On a demolition arm, two 15 mm side plates rise into a horn that holds the tool cylinder's base pin, and the gap between them must be closed over the top and back. The plates' outer faces are 80 mm from the middle. Their rims are round, 78 mm in radius about the pin, from 15° to 178° above the arm's forward direction. The cylinder's barrel, 115 mm in diameter, leaves forward and swings between 1° below and 6° above that direction. It pushes with up to 190 kN, and the side plates must not spread or lean. Rubble falls on it; 80 a year.

The rims are arcs about the pin, so a bent strip that lies on them closes the horn and ties the plates together. I use 8 mm S355, bent to a radius of 78 mm inside, from 55° to 175°, with a short straight end of 12 mm at each side.

It is 152 mm wide. That leaves 4 mm of each plate's rim free outside it, as a ledge for the weld.

At the front edge the barrel's crown comes up to the strip when the cylinder swings high. An 80 mm wide notch, back to 66°, clears the crown, while both flanks of the strip still reach forward along the rims. The blank is cut by laser with the notch in it and then bent in steps, since the radius is large for the thickness. The die for 8 mm plate is about 64 mm wide, and a 12 mm end would drop into it. So the blank is 35 mm longer at each end, which gives the die 47 mm to carry. At the front this extra closes the notch and keeps the flanks in line. Both extras are sawn off after bending.

The part in CadQuery (millimetres):

```python
"""Horn cap."""

import math
import cadquery as cq


def polar(radius, angle, centre=(0, 0)):
    return (centre[0] + radius * math.cos(math.radians(angle)), centre[1] + radius * math.sin(math.radians(angle)))


NARROW = 80
HORN_R = 78
HORN_NOTCH = (80, 66)  # for the tool cylinder: width, and the angle that it reaches
SHELL_T = 8

reach = HORN_R + SHELL_T

notch = (
    cq.Workplane("XY")
    .polyline([(0, 0), polar(2 * reach, 20), polar(2 * reach, HORN_NOTCH[1])])
    .close()
    .extrude(HORN_NOTCH[0] / 2, both=True)
)

cap = (  # drawn about the tool cylinder's pin
    cq.Workplane("XY")
    .moveTo(*polar(12, -35, polar(reach, 55)))
    .lineTo(*polar(reach, 55))
    .threePointArc(polar(reach, 115), polar(reach, 175))
    .lineTo(*polar(12, 265, polar(reach, 175)))
    .lineTo(*polar(12, 265, polar(HORN_R, 175)))
    .lineTo(*polar(HORN_R, 175))
    .threePointArc(polar(HORN_R, 115), polar(HORN_R, 55))
    .lineTo(*polar(12, -35, polar(HORN_R, 55)))
    .close()
    .extrude(NARROW - 4, both=True)
    .cut(notch)
)

result = cap
```
